One sliding bar moves the pistons of a hand-held pipette (3,000 a year): a pinion raises it 30.3 mm to fill, and a pawl drives it down 1 mm for each 50 µl, within 3 % after a priming press that goes back to the reservoir. With the bar raised, positions are (right of, above) the pinion's axis and depths are from the handle's middle plane: the pinion, module 0.8 and 20°, has its pitch line at 7.2, 3.1 to 6.5 mm behind; the pawl, 2.5 mm to each side of the plane with a sole undercut 10°, reaches 6.85 right and ends each stroke at height 4; the piston rod's 6.5 × 2 mm head on a 3.5 mm neck slides in from the right to (1.8, −13); and housing faces at −9.6 and −46.1 stop the bar, while others 10.2 right, 1.2 in front and 6.7 behind guide it. At 250 µl, after 25.05 mm it must start to push a springy lifter, 1.2 to 2.8 mm in front with its sloping top at (10.1, 25), 1 mm left to lock out short doses; the pinion brings up to 25 N and the pawl 21 N.

Each dose is a count of teeth, so their pitch has to hold over 30 mm. I mould the bar in PBT-GF30, which is stiff and takes up little water.

Gear teeth and ratchet lie side by side, and the mould parts between them, so each half forms one row without draft. The ratchet has 31 faces at 1 mm, giving 30 steps. They are undercut 10° to match the pawl, so load draws it in. It bears on 3.5 mm of width and 0.65 mm of depth: 21 / (3.5 × 0.65) = 9 MPa. Sixteen gear teeth cover 40 mm, the travel and the mesh at both ends. They are thinned by 0.12 mm for backlash.

The foot has a T-slot, formed by a slide and flared where the rod's head enters. It closes to about 0.1 mm of end play, because play there is lost from the first discharge. That would be 10 % of a 50 µl dose, so the priming press has to take it up.

A slim horn passes 0.2 mm behind the lifter. The wedge at its top starts 25.05 mm above the lifter's slope and pushes it 1 mm left.

The model, in build123d:

```python
"""Dosing rack, drawn raised. x runs right, y to the rear from the handle's middle plane, z up; the pinion's axis is at x = -1.8, z = 53."""

from math import pi, radians, tan
from build123d import *

TOOTH = 1
STEPS = 30
OVERRUN = 0.3  # spare travel after the last step
STROKE = STEPS * TOOTH + OVERRUN  # the rated 1250 µl, and a priming press of up to 250 that goes back to the reservoir
PLAY = 0.2
DRAFT = 0.5
LEDGE = (5.5, 6.9)
MODULE, TEETH, BACKLASH = 0.8, 18, 0.12
PITCH_R = MODULE * TEETH / 2
PINION_X = -1.8
PINION_Z = 53
GEAR_Y = (3, 6.5)
RATCHET_TIP, RATCHET_ROOT, RATCHET_Y, RACK_BACK, RACK_TOP = 4.4, 5.1, -1, 8.2, 88.3
UNDERCUT = 10  # degrees, on the teeth, the pawl's sole and its stop: the load draws the pawl in
RAKE = tan(radians(UNDERCUT))
FOOT_Z, FOOT_H, FOOT_HALF, FOOT_LIP = LEDGE[1] + STROKE, 6.2, 5.5, 1.8
STOP_Z, LOCK_RISE, LOCK_LIFT, LOCK_H, HORN_Y = 57, 16, 1, 2.4, 1.6
LOCK_RAMP = 1.1
LIFTER_T = 1.6
LIFTER_ARM = (5.5, 7)
SHOE_BACK = 8.3
ROD_D = 6.5
ROD_NECK_D = 3.5
ROD_HEAD = 2
CUT = Mode.SUBTRACT


def outline(*corners, plane=Plane.XZ):
    """A sketch through corners (u, v) or (u, v, radius)."""
    with BuildSketch(plane) as sketch:
        with BuildLine():
            Polyline([c[:2] for c in corners], close=True)
        make_face()
        for u, v, radius in (c for c in corners if len(c) == 3):
            fillet(sketch.vertices().sort_by_distance((u, v))[0], radius)
    return sketch.sketch


def mirrored(corners):
    return [*corners, *[(-u, *rest) for u, *rest in reversed(corners)]]


def drafted(sketch, start, *ends, axis=Axis.Y, angle=DRAFT, blend=0, mode=Mode.ADD):
    """Extrudes a sketch along the axis from start to each end, narrowing by the draft; blend rounds the far edges."""
    for face in sketch.faces():
        solids = []
        for end in ends:
            root = Plane(axis.direction * start, z_dir=axis.direction * (end - start))
            solid = Solid.extrude(face.translate(root.origin), axis.direction * (end - start))
            if angle:
                solid = solid.draft(solid.faces().sort_by(axis)[1:-1], root, angle)
            if blend:
                solid = solid.fillet(blend, solid.faces().sort_by(Axis(root.origin, root.z_dir))[-1].edges())
            solids.append(solid)
        add(Part() + solids, mode=mode)


def block(x0, x1, z0, z1, *ys, **how):
    """A drafted rib or pocket along y."""
    drafted(outline((x0, z0), (x1, z0), (x1, z1), (x0, z1)), *ys, **how)


def rack_teeth(side, numbers):
    """The toothed edge, rising, of the rack on that side of the pinion."""
    step, flank = pi * MODULE, tan(radians(20))
    half = (step / 2 - BACKLASH) / 2
    tooth = [(1.25, -1), (-1, -1), (-1, 1), (1.25, 1)]
    return [(PINION_X + side * (PITCH_R + depth * MODULE), PINION_Z + (k + 0.5) * step + way * (half + depth * MODULE * flank))
            for k in numbers for depth, way in tooth]


def foot_slot():
    """The T-slot that takes the rod's head from the side, with a flared mouth; it closes to 0.1 of end play."""
    low, high = FOOT_Z + FOOT_LIP, FOOT_Z + FOOT_LIP + ROD_HEAD
    neck, head = ROD_NECK_D / 2 + 0.3, ROD_D / 2 + 0.3
    with BuildPart() as slot:
        edge = [(neck, FOOT_Z - 1), (neck, low - 0.15), (head, low - 0.15), (head, high + PLAY)]
        drafted(outline(*mirrored(edge), plane=Plane.YZ), 12, -ROD_D / 2 - PLAY, axis=Axis.X)
        drafted(outline(*mirrored([(ROD_D / 2, low), (ROD_D / 2, high)]), plane=Plane.YZ), RACK_BACK - 1.8, 12, axis=Axis.X, angle=-20)
    return slot.part


faces = [STOP_Z + k * TOOTH for k in range(STEPS + 1)]
tooth = [(RATCHET_TIP, RAKE * (RATCHET_ROOT - RATCHET_TIP)), (RATCHET_ROOT, 0), (RATCHET_ROOT, 0.15), (RATCHET_TIP, 0.75)]
ratchet = [(x, z + rise) for z in faces for x, rise in tooth][:-2]
low, cam = FOOT_Z + FOOT_H - 1, faces[-1] + LOCK_RISE + 0.05
back = [(RACK_BACK, RACK_TOP), (RACK_BACK, low)]
with BuildPart() as part:
    drafted(outline((RATCHET_TIP, low), *ratchet, (LIFTER_ARM[0], RACK_TOP), *back), GEAR_Y[0], RATCHET_Y, angle=0)
    gear = rack_teeth(1, range(-2, 14))
    drafted(outline((gear[0][0], low), *gear, (gear[0][0], RACK_TOP), *back), *GEAR_Y, angle=0)
    # Horn with the lockout cam, which meets the lifter only after the pawl has taken up the last full dose
    block(LIFTER_ARM[0], SHOE_BACK, RACK_TOP, cam + LOCK_H, HORN_Y, RATCHET_Y, angle=0)
    crest = SHOE_BACK - LOCK_LIFT
    wedge = outline((SHOE_BACK, cam), (SHOE_BACK, cam + LOCK_H), (crest, cam + LOCK_H), (crest, cam + LOCK_RAMP * LOCK_LIFT))
    drafted(wedge, RATCHET_Y, RATCHET_Y - LIFTER_T, angle=0)
    # Foot
    block(-FOOT_HALF, RACK_BACK, FOOT_Z, FOOT_Z + FOOT_H, GEAR_Y[0], GEAR_Y[1], -FOOT_HALF)
    add(foot_slot(), mode=CUT)

result = part.part
```
